This panel closes the lower end of a welded outdoor wall box and carries every cable entry. Datum: the middle of its back edge, with u to the right and w forward.

The box is 280 wide. Its sides stop 6 mm above the panel's outer face. Their front edge has a flange whose face is at w = 78, a neck 20 mm in from the outside, and an outward lip 8 mm wide with its face at w = 95.6. That profile must continue across the panel and meet the sides at the corners, because the door's foam seals on it at about 12 kPa.

Entries:
- M12 connectors at u = -96, -67, -38, -9, 20 and 49, in rows at w = 57 and w = 23
- M20 glands at u = 86, w = 57 and 23
- one M16 gland at u = 115, w = 40

All of them seal with flat washers outside. IP65; 4,000 a year.

The panel is a shallow tray of 0.8 mm DC01, laser cut with all fifteen holes in the flat, then folded. Cutting the holes after welding would mean handling a whole box.

Three edges fold up 6 mm and meet the back and sides in a welded seam. The front edge goes on as flange, neck and lip, so the sealing rim is part of the same sheet. Its ends are mitred to match the sides, and small reliefs at the tray's corners keep the bends from tearing into each other.

Holes are 0.3 mm over the threads: 12.3, 20.3 and 16.3 mm. That lets coated holes take the threads and still leaves the washers a full flat face. The inside radius is 1 mm at every bend, so one set of brake tools does the part. After welding it is powder coated with the box.

CAD program (CadQuery, mm):

```python
"""Bottom panel."""

import cadquery as cq

WIDTH = 280
DEPTH = 100
SHEET, BEND = 0.8, 1
BODY_DEPTH = 78
CHANNEL, LIP = 20, 8  # rain channel round the opening, and its sealing lip
OUTER = BEND + SHEET
PANEL_EDGE, SEAM, RELIEF = 6, 0.03, 1.95  # welded seams of the end panels
MITRE = [(PANEL_EDGE, PANEL_EDGE), (CHANNEL - OUTER, CHANNEL - OUTER), (CHANNEL - BEND, CHANNEL + SEAM), (CHANNEL + SEAM, CHANNEL + SEAM)]
GASKET, SQUEEZE = 6, 2.4  # soft foam, 10 to 15 kPa at this squeeze; play and the door's give leave 30% at the corners
DOOR_W = DEPTH - SHEET
LIP_W = DOOR_W - GASKET + SQUEEZE
STRINGS = 6
PV_U, PV_PITCH, PLUS_W, MINUS_W = -96, 29, 57, 23
PV_THREAD = 12
MAIN_GLAND, EARTH_GLAND = (20, 24, 22, 13), (16, 19, 18, 8)  # thread x 1.5, spanner size, height, thickest cable
MAIN_GLAND_U, EARTH_GLAND_U, EARTH_GLAND_W = 86, 115, 40
ENTRY_PLAY = 0.3
PV_US = [PV_U + i * PV_PITCH for i in range(STRINGS)]
ENTRIES = [(u, w, PV_THREAD) for w in (PLUS_W, MINUS_W) for u in PV_US]
ENTRIES += [(MAIN_GLAND_U, w, MAIN_GLAND[0]) for w in (PLUS_W, MINUS_W)]
ENTRIES += [(EARTH_GLAND_U, EARTH_GLAND_W, EARTH_GLAND[0])]
UP = (True, True, False)


def mirrored(points):
    """The right half of a line, with its left half before it."""
    return [(-x, y) for x, y in points[::-1]] + points


def tray(length, width, edge):
    """A sheet with four edges folded up."""
    corners = cq.Workplane("XY").rarray(length, width, 2, 2)  # weld grooves, drawn without their dressed beads
    room = (
        cq.Workplane("XY", origin=(0, 0, SHEET))
        .box(length - 2 * SHEET, width - 2 * SHEET, edge - SHEET, centered=UP)
        .faces("<Z").edges().fillet(BEND)
    )
    return (
        cq.Workplane("XY")
        .box(length, width, edge, centered=UP)
        .faces("<Z").edges().fillet(OUTER)
        .cut(room)
        .cut(corners.rect(2 * (SHEET + SEAM), 2 * (SHEET + SEAM)).extrude(edge))
        .cut(corners.rect(2 * RELIEF, 2 * RELIEF).extrude(1.15))
    )


def channel():
    """Shoulder, neck and lip, bent from one strip."""
    section = [
        (-BODY_DEPTH, PANEL_EDGE),
        (-BODY_DEPTH, CHANNEL - SHEET),
        (SHEET - LIP_W, CHANNEL - SHEET),
        (SHEET - LIP_W, CHANNEL - LIP),
        (-LIP_W, CHANNEL - LIP),
        (-LIP_W, CHANNEL),
        (SHEET - BODY_DEPTH, CHANNEL),
        (SHEET - BODY_DEPTH, PANEL_EDGE),
    ]
    return (
        cq.Workplane("YZ")
        .polyline(section).close()
        .extrude(WIDTH / 2, both=True)
        .edges("|X and >>Z[-2]").fillet(BEND)
        .edges("|X and >Z").fillet(OUTER)
    )


def make_top_panel():
    pan = tray(WIDTH, BODY_DEPTH, PANEL_EDGE)
    mitred = (
        cq.Workplane("XZ")
        .polyline(mirrored([(WIDTH / 2 - end, inset) for inset, end in MITRE])).close()
        .extrude(LIP_W)
    )
    return channel().intersect(mitred).union(pan.translate((0, -BODY_DEPTH / 2, 0)))


panel = make_top_panel()
for u, w, size in ENTRIES:
    panel = panel.cut(cq.Workplane("XY").center(u, -w).circle((size + ENTRY_PLAY) / 2).extrude(SHEET))

result = panel
```
